The wheel gearmotor of a small robot has to be fixed to a plastic bearing housing, and this bracket joins them.

Take the motor shaft as the centre. The motor's face is 12 x 10 mm, with a round boss 4 mm across and 0.8 high. It has two M1.6 threads, 1.5 mm deep, 4.5 mm to either side. We stock M1.6 x 3 screws for them.

The housing offers two bosses, 10.5 mm above and below the shaft, for 2.2 mm screws. It also has two pegs, at most 1.7 mm thick, at (5.5, 10.5) and (-5.5, -10.5).

The shaft plugs into an axle that already runs in its own bearings, so the motor must be able to settle sideways before it is tightened. Stall torque is 0.12 N m. The frame leaves a slot 20 mm wide round the bracket. Annual need: 20,000.

Nothing here needs a third dimension, so the bracket is a flat steel plate, made on a progressive die from galvanised sheet and tumbled.

The screws set its thickness. A 3 mm screw through 1.5 mm of plate leaves 1.5 mm in the motor, exactly the depth of its thread.

At 18 mm wide it clears the frame's slot by 1 mm a side, and at 28.4 mm high it leaves 2.5 mm of metal outside the screw holes. At stall the two housing screws, 21 mm apart, share 0.12 / 0.021 = 5.7 N each way, which is little for them.

The holes give the motor its freedom. Those for the housing screws are 2.4 mm and those for the pegs 2 mm, so the plate can shift about 0.1 mm until the shaft has centred itself. Then the screws clamp it. The middle hole, 4.2 mm, clears the motor's boss.

CAD program (FreeCAD, mm):

```python
"""Motor plate. Takes the face of an N20 gearmotor: two M1.6 screws, 9 apart."""

import FreeCAD as App
import Part
from FreeCAD import Vector

MOUNT_T = 1.5
MOUNT_W = 18
MOUNT_H = 28.4
MOUNT_SCREW = 10.5
MOUNT_PEG = 5.5
PEG_D = 2
MOUNT_CORNER = 2
MOTOR_BOSS = 4
MOTOR_SCREWS = 9
SMALL_CLEAR = 2.4


def pair(x, *rest):
    """A place and its mirror image."""
    return [(-x, *rest), (x, *rest)]


MOUNT_SCREWS = [(0, -MOUNT_SCREW), (0, MOUNT_SCREW)]
MOUNT_PEGS = [(-MOUNT_PEG, -MOUNT_SCREW), (MOUNT_PEG, MOUNT_SCREW)]
MOUNT_HOLES = [(MOTOR_BOSS + 0.2, [(0, 0)]), (SMALL_CLEAR, MOUNT_SCREWS), (1.8, pair(MOTOR_SCREWS / 2, 0)), (PEG_D, MOUNT_PEGS)]

plate = Part.makeBox(MOUNT_W, MOUNT_H, MOUNT_T, Vector(-MOUNT_W / 2, -MOUNT_H / 2, 0))
corners = [e for e in plate.Edges if e.BoundBox.ZLength > MOUNT_T / 2]
plate = plate.makeFillet(MOUNT_CORNER, corners)
for d, places in MOUNT_HOLES:
    for x, y in places:
        plate = plate.cut(Part.makeCylinder(d / 2, MOUNT_T, Vector(x, y, 0)))

result = plate
Part.show(result)
```
